A survey boat's towing eye screws down into the bow deck on an M8 stud. Provide the threaded anchor beneath it. Datum: deck top on the stud's axis, z up.
- The stud is 316 stainless steel and reaches z -14 mm.
- The deck is 2 mm aluminium with a 6 mm aluminium plate welded under it. Both have a 16.2 mm hole.
- Towing tips the eye and pulls the stud upward with 580 N.
- Below lies a sealed buoyancy tank, at least 60 mm deep here, which can never be opened again. The anchor must not open a path into it.
- The anchor is welded in before the deck goes on.
- Salt water may stand around the eye. We build 30 boats a year.

The anchor must resist being pulled up through the deck and must keep the tank shut. A stepped round piece does both. I turn it from 6061-T6, which welds to the aluminium plates. Wet with salt water, the stainless stud would eat into an aluminium thread, so it must go in with strong thread locker along its whole thread, which fills the gaps and keeps the water out.

A 16 mm spigot, 8 mm long, fills the holes in plate and deck and ends flush with the deck. Below it the body grows to 24 mm. That shoulder bears upward on about 246 mm² of the plate, so 580 N makes only 2.4 MPa and the weld is not left to carry the pull alone.

The M8 hole is 16 mm deep, 2 mm more than the stud needs. The whole boss is 24 mm long, so 8 mm of solid metal remains between thread and tank. A 0.5 mm chamfer at the top leads the spigot through the holes and leaves a small groove for the weld.

CAD program (CadQuery, mm):

```python
"""Eye boss."""

import cadquery as cq

SKIN = 2
BACKING_T = 6
EYE_COLLAR = 16
EYE_STUD, EYE_THREAD, EYE_BOSS = (8, 24), 16, (24, 16)

boss = (
    cq.Workplane("XY")
    .circle(EYE_COLLAR / 2)
    .extrude(-(SKIN + BACKING_T))
    .faces(">Z")
    .edges()
    .chamfer(0.5)
)
boss = boss.union(
    cq.Workplane("XY", origin=(0, 0, -SKIN - BACKING_T))
    .circle(EYE_BOSS[0] / 2)
    .extrude(-EYE_BOSS[1])
)
# M8, blind so that the tank stays shut
boss = boss.cut(cq.Workplane("XY").circle(EYE_STUD[0] / 2).extrude(-EYE_THREAD))

result = boss
```
